A vertical slide leaves its housing through the bottom, close to a waterjet. Close that bottom.

Measured forward from the housing's back face: an upright aluminium body, 28 mm thick and 150 wide, is there to fix to. The slide's stem, 20 x 80 mm, passes with its centre at 66 mm and its 80 mm side across. A stop lug on the slide comes down at 43 mm and needs a soft stop. From 5 mm below the lug's underside upward, the slide widens to 134 mm on a straight slope, over 12 mm of height, with 8 mm fillets where it leaves the stem. The housing's sheet cover ends at 145 mm and is 154 wide.

Spray and garnet must be wiped off the stem as it rises. If the drive runs onto the stop, it pushes with up to 2.9 kN. Yearly number: 12.

Sealing needs little strength; the stop needs some. A 6.35 mm plate of 6061 covers both, laser-cut, tapped in a jig and anodised against the spray.

The stem passes a window of 23 x 83 mm, 1.5 mm clear all round, so that metal never touches it. The wiping is left to a rubber sheet screwed on underneath, for which there are M4 threads 51 mm either side of the middle.

Another M4 thread at 43 mm holds a rubber bumper under the lug, 15 mm across and 8 high. Alone it is too soft: at roughly 0.5 kN it has given 2.5 mm, and the slide's shoulders strike the ends of the window. So a ring, 22 mm outside, 18 inside and 6.5 high, is glued down round the bumper, and takes the lug 1 mm before the shoulders land. It is turned from 6061 and anodised like the plate; a full push loads it with only 2880 / 126 = 23 MPa. Two M8 screws, through 9 mm holes 14 mm from the back, hold the plate and carry about 4.4 kN each in a full push. At their holes the plate sees 2880 x 29 / 913 = 91 MPa on average, and more near the middle, so a run onto the stop must be tested. The outline follows the cover's outside.

The model, in CadQuery:

```python
"""Z floor. The housing's back face lies at x = RING_FACE (-259.05), and forward is -x; z = 0 is the plate's top."""

import cadquery as cq


def grid(first, second):
    return [(a, b) for a in first for b in second]


def pair(half, middle=0):
    return (middle - half, middle + half)


T2 = 1.9
T6 = 6.35
T19 = 19.05
CLEAR = {3: 3.4, 4: 4.5, 5: 5.5, 6: 6.6, 8: 9, 10: 11, 12: 13.5, 16: 17.5}
BLOCK_15 = (34, 61, 28, 4.3, 26, 4, 6)
RING_FRONT = -240
RING_FACE = RING_FRONT - T19
Z_BODY_HALF = 75
Z_SEAT = 28
Z_BODY_MID = RING_FACE - Z_SEAT / 2
ROOF_SCREWS_Y = pair(25)
SLIDE_BACK = RING_FACE - Z_SEAT - BLOCK_15[2]
SLIDE_THICK = 20
SLIDE_STEM = 40
HOUSING_FRONT = -404
WIPER_SCREWS_Y = pair(51)
STOP_RING = (22, 18, 6.5)  # outside, inside, height; turned apart, and glued on round the bumper


plate = (
    cq.Workplane("XY")
    .moveTo((HOUSING_FRONT + RING_FACE) / 2, 0)
    .rect(RING_FACE - HOUSING_FRONT, 2 * (Z_BODY_HALF + T2))
    .extrude(-T6)
    .edges("|Z")
    .fillet(2 * T2)
)

slide_opening = (
    cq.Workplane("XY", origin=(SLIDE_BACK - SLIDE_THICK / 2, 0, 0))
    .box(SLIDE_THICK + 3, 2 * SLIDE_STEM + 3, 2 * T6)
    .edges("|Z")
    .fillet(1)
)

stop_ring = (
    cq.Workplane("XY", origin=(SLIDE_BACK + 13, 0, 0))
    .circle(STOP_RING[0] / 2)
    .circle(STOP_RING[1] / 2)
    .extrude(STOP_RING[2])
)

result = (
    plate.cut(slide_opening)
    .pushPoints(grid([Z_BODY_MID], ROOF_SCREWS_Y))
    .hole(CLEAR[8])
    .pushPoints(grid([SLIDE_BACK - SLIDE_THICK / 2], WIPER_SCREWS_Y) + [(SLIDE_BACK + 13, 0)])
    .hole(4)
    .union(stop_ring)
)
```
